- Couples a servo's arm to both eyeballs of a robot, so that the eyes look sideways together.
- Datum: the arm's screw; x across the face, z up from 0.2 mm above the arm.
- The arm's hole is at x = 0. The eyeballs' tails have theirs at x ±33, on bosses 2 mm higher than the arm.
- All three levers are 20 mm long and swing 25° each way. The bar stays parallel to itself.
- It turns on shoulder screws: shoulder Ø3 × 2.3 mm, head Ø4.4 mm.
- Force: at most 11 N from the servo, shared by the eyes.
- Needed: 40 a year.

Three equal levers and one straight bar make a parallelogram, so both eyes turn by the same angle. The holes therefore lie at exactly −33, 0 and 33 mm.

The tails' bosses stand 2 mm higher than the servo's arm, so the bar is stepped. Its middle is 2 mm thick, and its ends are the same but lie 2 mm higher. The levels overlap for about 10 mm on each side, which makes the steps 4 mm thick. They start 4.2 mm from the middle and leave 2 mm beside the screw's head.

A thickness of 2 mm under shoulders of 2.3 mm lets the screws be driven tight while the bar still turns. Holes of 3.2 mm give 0.2 mm of play. Sintered PA12, 5.6 mm wide, carries the 5.5 N a side easily.

The model, in CadQuery:

```python
"""Eye bar. Its ends are stepped up, over the bosses of the eyeballs."""

import cadquery as cq

EYE = (33, -61.5, 1546)
LINK_SHOULDER = (3, 2.3)  # of the screws that the links turn on
EYE_BOSS = 2  # on each eyeball's tail, for its screw

ends = (
    cq.Workplane("XY", origin=(0, 0, EYE_BOSS))
    .pushPoints([(s * (7 + EYE[0]) / 2, 0) for s in (1, -1)])
    .slot2D(EYE[0] - 7 + 5.6, 5.6)
    .extrude(2)
)

bar = (
    cq.Workplane("XY")
    .slot2D(24 + 5.6, 5.6)
    .extrude(EYE_BOSS)
    .union(ends)
    .faces(">Z")
    .workplane(origin=(0, 0, 0))
    .pushPoints([(x, 0) for x in (-EYE[0], 0, EYE[0])])
    .hole(LINK_SHOULDER[0] + 0.2)
)

result = bar
```
